Nine steel balls of 9.525 mm run on a 46 mm circle in a greased bearing, and this part keeps them evenly spaced. It goes in from one side after the balls are already between the rings, and must then hold itself in place. The inner ring is 40.2 mm across, the outer ring's bore is 52 mm, and a seal washer lies 6.5 mm from the ball plane on each side. The part circles at about 600 rpm when the shaft turns at 1,500 rpm, in lithium grease, from −20 to +80 °C. Production is 20,000 a year.

Entry from one side means a crown: a ring behind the balls with open pockets that snap over them. Injection moulded PA6-GF30 gives claws that flex, and the quantity carries the mould.

The crown is 3.8 mm thick radially, which leaves about 1 mm to each bearing ring. Its back stands 5.9 mm from the ball plane, 0.6 mm short of the seal washer. Pockets of 9.7 mm give each ball 0.09 mm of play all round.

Past the ball's middle the pockets run straight, except at two hooks per ball, each 1.4 mm wide, which close in and catch the ball by 0.3 mm. A plain hook would be an undercut. A window through the back behind each one lets a blade of the mould form it, so no claw bends at ejection. The outside walls and the windows have 1° of draft.

The model, in CadQuery:

```python
"""Cage. A back ring with a pair of claws round each ball; a hook on each claw snaps past the ball's middle."""

import math
import cadquery as cq

BALLS, BALL_D, PITCH_D = 9, 9.525, 46
CAGE_WALL, CAGE_BACK, CAGE_RING, CAGE_FILLET, CAGE_DRAFT = 3.8, 5.9, 1.6, 0.8, 1
POCKET_D, CLAW_WALL, HOOK_CATCH, HOOK_WIDTH, WINDOW, WINDOW_SPAN = 9.7, 1, 0.3, 1.4, 1, 8.8
CLAW_REACH = math.sqrt((POCKET_D / 2) ** 2 - (BALL_D / 2 - HOOK_CATCH) ** 2)
HOOK_X = math.sqrt(PITCH_D ** 2 - WINDOW_SPAN ** 2) / 2  # the windows lie on the pitch circle
DRAFT_SLOPE = math.tan(math.radians(CAGE_DRAFT))


def ring_of(part, radius):
    """One copy of the part for each ball, on a circle of the given radius."""
    return (
        cq.Workplane("XY")
        .polarArray(radius, 0, 360, BALLS)
        .eachpoint(lambda loc: part.val().moved(loc))
    )


def make_windows():
    """An opening in the cage's back over each hook, through which the mould forms it."""
    growth = 2 * CAGE_BACK * DRAFT_SLOPE
    window = (
        cq.Workplane("XY", origin=(0, WINDOW_SPAN / 2, 0))
        .rect(HOOK_WIDTH, WINDOW)
        .workplane(offset=CAGE_BACK)
        .rect(HOOK_WIDTH + growth, WINDOW + growth)
        .loft(ruled=True)
    )
    return ring_of(window.union(window.mirror("XZ")), HOOK_X)


pocket = (
    cq.Workplane("XY")
    .circle(POCKET_D / 2)
    .extrude(-POCKET_D)
    .cut(
        cq.Workplane("XY")
        .box(HOOK_WIDTH, 2 * POCKET_D, POCKET_D, centered=(True, True, False))
        .translate((HOOK_X - PITCH_D / 2, 0, -POCKET_D))
    )
    .union(cq.Workplane("XY").sphere(POCKET_D / 2))
)

root = CAGE_BACK - CAGE_RING
height = root + CLAW_REACH
length, width = 2 * CAGE_WALL, POCKET_D + 2 * CLAW_WALL
shrink = 2 * height * DRAFT_SLOPE
claws = (
    cq.Workplane("XY", origin=(0, 0, root))
    .rect(length, width)
    .workplane(offset=-height)
    .rect(length - shrink, width - shrink)
    .loft(ruled=True)
)

# the section of the cage's wall, narrower towards the claws' tips
top = CAGE_WALL / 2
tip = top - (CAGE_BACK + CLAW_REACH) * DRAFT_SLOPE
wall = (
    cq.Workplane("XZ")
    .polyline([
        (PITCH_D / 2 - top, CAGE_BACK),
        (PITCH_D / 2 + top, CAGE_BACK),
        (PITCH_D / 2 + tip, -CLAW_REACH),
        (PITCH_D / 2 - tip, -CLAW_REACH),
    ])
    .close()
    .revolve(360, (0, 0, 0), (0, 1, 0))
)

cage = (
    cq.Workplane("XY", origin=(0, 0, root))
    .circle(PITCH_D)
    .extrude(CAGE_RING)
    .union(ring_of(claws, PITCH_D / 2))
)
# the claws' roots, without the rim of the disc
cage = (
    cage.edges()
    .filter(lambda e: abs(e.Center().z - root) < 1e-3 and e.Length() < PITCH_D)
    .fillet(CAGE_FILLET)
)
cage = (
    cage.intersect(wall)
    .cut(ring_of(pocket, PITCH_D / 2))
    .cut(make_windows())
)

result = cage
```
